A robot's head nods and tilts by two servos that push on upright rods. Each servo needs a lever between its horn and its rod, 200 levers a year in all.

Datum: the outer face of the horn, on the servo's axis.

- The horn is 24 mm across. It has two M2.5 threads, 3.3 mm deep, on a 19.5 mm circle, on a line square to the lever.
- The rod's stud lies parallel to the axis, 22 mm from it. Its collar seats 4.6 mm behind the horn's face, toward the servo, and the rod's ball centre is 4.2 mm further behind.
- The stud has an M3 thread 12 mm long, which takes a 2.4 mm nut on the outer side.
- The servo's case ends 11 mm from the axis on the rod's side.
- The servo stalls at 4.5 N m, in both directions.

The rod runs behind the horn's face, so a flat lever would miss the stud's seat by 4.6 mm. I mill a 4 mm lever from flat 6061 bar with a boss, 7 mm across and 4.6 mm long, on its rear side. The stud passes through boss and lever, 8.6 mm in all, and the 2.4 mm nut still gets its full thread from the 12 mm.

At stall the rod pushes with 4.5 / 0.022 = 205 N. It acts 8.8 mm from the boss's root, so 1.8 N m. The bored boss has a section modulus of 32 mm³, which gives 56 MPa, well within 6061.

The round end is 27 mm across and covers the horn. The outline tapers to 9 mm at the stud. The two screw heads sink 2 mm, which leaves a 2 mm floor, so M2.5 × 5 screws enter the horn by 3 mm and don't bottom in its 3.3 mm threads.

The model, in build123d:

```python
"""Neck crank. On the horn of a head servo, along z; its boss reaches back to the rod."""

import math
from build123d import *

CLEAR = {2: 2.4, 2.5: 2.9, 3: 3.4, 4: 4.5, 5: 5.5, 6: 6.6, 8: 9}
COUNTERBORE = {2.5: 5, 3: 6.5, 4: 8, 5: 10, 6: 11}


def sin(degrees):
    return math.sin(math.radians(degrees))


def cos(degrees):
    return math.cos(math.radians(degrees))


SERVO = (28, 46, 34)
HORN_T = 3.5
HORN_CIRCLE = 19.5
NECK_LEVER = 22
NECK_FLATS = 25
NECK_END = 0.6
HEAD_SERVO_X = SERVO[2] + 0.5
NECK_CRANK_T = 4
STUD_SEAT = 7
X, Y, Z = Vector(1, 0, 0), Vector(0, 1, 0), Vector(0, 0, 1)
UP = (Align.CENTER, Align.CENTER, Align.MIN)
ADD = Mode.ADD
CUT = Mode.SUBTRACT


def facing(at, way, across=None):
    """A place at a point, with its z along way."""
    way = Vector(way).normalized()
    return Location(Plane(Vector(at), x_dir=across or (X - way * way.X if abs(way.X) < 0.99 else Y), z_dir=way))


def circle(diameter, count, start=0):
    return [(diameter / 2 * cos(start + 360 * k / count), diameter / 2 * sin(start + 360 * k / count)) for k in range(count)]


def belt(*wheels):
    """A face whose edge runs anticlockwise round circles (u, v, radius); a negative radius is a hollow, 0 a corner."""
    runs = []
    for (u, v, r), (p, q, s) in zip(wheels, (*wheels[1:], wheels[0])):
        angle = math.atan2(q - v, p - u) - math.acos((r - s) / math.hypot(p - u, q - v))
        runs.append((angle, Vector(u + r * math.cos(angle), v + r * math.sin(angle)), Vector(p + s * math.cos(angle), q + s * math.sin(angle))))
    edges = []
    for (u, v, r), (a, _, start), (b, end, onward) in zip(wheels, (runs[-1], *runs), runs):
        middle = a + ((b - a) % math.tau if r > 0 else -((a - b) % math.tau)) / 2
        if (end - start).length > 1e-6:
            edges.append(Edge.make_three_point_arc(start, (u + r * math.cos(middle), v + r * math.sin(middle)), end))
        edges.append(Edge.make_line(end, onward))
    return Face(Wire(edges))


def slab(sketch, axis, start, end, mode=ADD):
    """Extrudes a sketch along X (drawn in y, z), Y (drawn in x, z) or Z (drawn in x, y)."""
    plane = Plane.YZ if axis == X else Plane.XZ if axis == Y else Plane.XY
    extrude(sketch.moved(Location(axis * start) * Location(plane)), amount=abs(end - start), dir=axis * (end - start), mode=mode)


def post(at, way, diameter, length, mode=ADD):
    with Locations(facing(at, way)):
        Cylinder(diameter / 2, length, align=UP, mode=mode)


def drill(at, way, diameter, depth):
    post(at, way, diameter, depth, CUT)


def holes(spots, z, diameter, depth):
    with Locations(*[(u, v, z) for u, v, *_ in spots]):
        Cylinder(diameter / 2, depth, align=UP, mode=CUT)


NECK_ROD_X = NECK_FLATS + NECK_END * STUD_SEAT

boss = HEAD_SERVO_X + HORN_T - NECK_ROD_X - NECK_END * STUD_SEAT
with BuildPart() as part:
    slab(belt((0, 0, 13.5), (NECK_LEVER, 0, 4.5)), Z, 0, NECK_CRANK_T)
    post((NECK_LEVER, 0, 0), -Z, 7, boss)
    holes(circle(HORN_CIRCLE, 2, 90), 0, CLEAR[2.5], 6)
    holes(circle(HORN_CIRCLE, 2, 90), 2, COUNTERBORE[2.5], 6)
    drill((NECK_LEVER, 0, -boss), Z, 3.1, boss + NECK_CRANK_T)

result = part.part
```
